The service door in a robot's curved plastic skirt is held at its top by a quarter-turn lock. The lock's flat cam needs something to turn onto, behind the door's frame.
- Datum: lock axis at the outer skin; heights run up along the skin, depths inward.
- Cam: steel, 16 mm wide and 2 mm thick, its outer face 16 mm deep, its tip 55 mm above the axis; it swings a quarter turn.
- Frame: ABS, lower edge about 44 mm above the axis, inner face 6.15 mm deep, curved with the skirt.
- Door: ABS, 3 mm thick, flush with the skirt; shut, it stands 0.15 mm clear of the frame's outer face.
- Load: a 60 N pull on the door, through the cam.
- The door must not rattle, and the cam must find its way in from the side.
- Yearly need: 300.

The back of this piece must follow a double-curved skirt while its front is flat. Sintered nylon gives both without a tool, and PA12 stands the cam's rubbing.

It is a block 40 mm wide and 16 mm high, bonded to the frame with a 0.15 mm glue line. It starts 1 mm above the frame's edge, so the cam overlaps it by about 10 mm. Its flat is 16 mm wide, as wide as the cam, and lies 16.5 mm deep, 0.5 mm deeper than the cam's outer face. A flat at 15.9 mm would leave 0.1 mm to the cam, and the door stands another 0.15 mm off the frame, so it would have 0.25 mm of play and could rattle; sintering, true to about ±0.3 mm, cannot hold so fine a gap either. At 16.5 mm the cam draws the door onto the frame, and cam and door bend by 0.35 mm between them. Sintering's ±0.3 mm makes that 0.05 to 0.65 mm, so it cannot by itself bring the play back. On a rigid door the cam would press with about 25 N at 0.35 mm; the ABS door bends too, so the grip is lighter.

At each end the face falls 2.5 mm over 12 mm. The cam therefore meets a ramp from whichever side it swings in. A pull on the door presses the block against the frame, so the bond only has to hold it in place while the cam turns.

CAD program (CadQuery, mm):

```python
"""Door keeper. A flat with a ramp at each end, behind the frame's lintel, onto which the lock's cam turns.

Drawn in its place on the robot: the origin is on the floor, z is up and the door faces -x.
The brief's datum, the lock's axis at the outer skin, is the origin of LOCK, at about x = -134.4, y = 0, z = 587."""

import math
import cadquery as cq

WALL = 3
GLUE_LINE = 0.15
SKIRT_SEAM = 20
SKIRT = (  # z, back, front, half width
    (90, -292, 283, 287),
    (280, -229, 256, 243),
    (430, -178, 235, 209),
    (580, -136, 208, 179),
    (720, -112, 168, 153),
    (900, -99, 96, 123))
DOOR = ((0, 642), (60, 636), (100, 604), (124, 530), (146, 400), (163, 285), (158, 248), (140, 233), (112, 230), (60, 229), (0, 229))
LOCK_Z = 587
LAP = 12  # bonded overlap behind the skirt's openings
Y = cq.Vector(0, 1, 0)


def fair(xs, ys):
    """A batten through the points: a natural cubic that runs on straight past its ends."""
    h = [b - a for a, b in zip(xs, xs[1:])]
    rise = [(b - a) / step for a, b, step in zip(ys, ys[1:], h)]
    bend = [0.0] * len(xs)
    for _ in range(30):
        for i in range(1, len(h)):
            bend[i] = (6 * (rise[i] - rise[i - 1]) - h[i - 1] * bend[i - 1] - h[i] * bend[i + 1]) / (2 * (h[i - 1] + h[i]))

    def at(x):
        i = min(max(sum(knot <= x for knot in xs) - 1, 0), len(h) - 1)
        t = min(max(x - xs[i], 0), h[i])
        start, jerk = rise[i] - h[i] * (2 * bend[i] + bend[i + 1]) / 6, (bend[i + 1] - bend[i]) / h[i]
        slope = start + bend[i] * t + jerk * t**2 / 2
        return ys[i] + start * t + bend[i] * t**2 / 2 + jerk * t**3 / 6 + slope * (x - xs[i] - t)

    return at


table = [((front - back) / 2, (front + back) / 2 - SKIRT_SEAM, half) for z, back, front, half in SKIRT]
battens = [fair([row[0] for row in SKIRT], column) for column in zip(*table)]


def skin_point(z, turn, inset=0):
    """The point at station z, turned from the front, that lies inset under the skin."""
    depth, egg, half = (batten(z) for batten in battens)
    x = SKIRT_SEAM + depth * math.cos(turn) + egg * math.cos(turn) ** 2
    point = cq.Vector(x, half * math.sin(turn), z)
    if inset:
        across = skin_point(z, turn + 0.001) - skin_point(z, turn - 0.001)
        along = skin_point(z + 0.001, turn) - skin_point(z - 0.001, turn)
        point -= across.normalized().cross(along.normalized()).normalized() * inset
    return point


def body(inset=0):
    """The solid within the skin, or the room inset under it."""
    count = 14
    low, high = SKIRT[0][0] - inset, SKIRT[-1][0] + inset
    stations = [low + (high - low) * k / count for k in range(count + 1)]
    sections = []
    for z in stations:
        points = [skin_point(z, math.radians(11.25 * k - 90), inset) for k in range(32)]
        if z in (stations[0], stations[-1]):
            level = sum(p.z for p in points) / len(points)
            points = [cq.Vector(p.x, p.y, level) for p in points]
        edge = cq.Edge.makeSpline(points, periodic=True, parameters=list(range(33)))
        sections.append(cq.Wire.assembleEdges([edge]))
    return cq.Workplane(obj=cq.Solid.makeLoft(sections))


LINING = WALL + GLUE_LINE
LOCK_AT = skin_point(LOCK_Z, math.pi)
LOCK = cq.Plane(LOCK_AT, xDir=Y * -1, normal=LOCK_AT - skin_point(LOCK_Z, math.pi, 1))
LOCK_L = 16
LINTEL = LOCK.toLocalCoords(skin_point(DOOR[0][1] - LAP, math.pi, LINING + WALL)).y

land = -0.5 - LOCK_L  # deeper than the cam's outer face, so that the cam is sprung and draws the door onto its frame
keeper = (
    cq.Workplane(cq.Plane(LOCK.toWorldCoords((0, LINTEL + 17, 0)), xDir=LOCK.xDir, normal=LOCK.yDir * -1))
    .polyline([(-20, 0), (-20, land + 2.5), (-8, land), (8, land), (20, land + 2.5), (20, 0)])
    .close()
    .extrude(16)
    .intersect(body(2 * LINING))
)

result = keeper
```
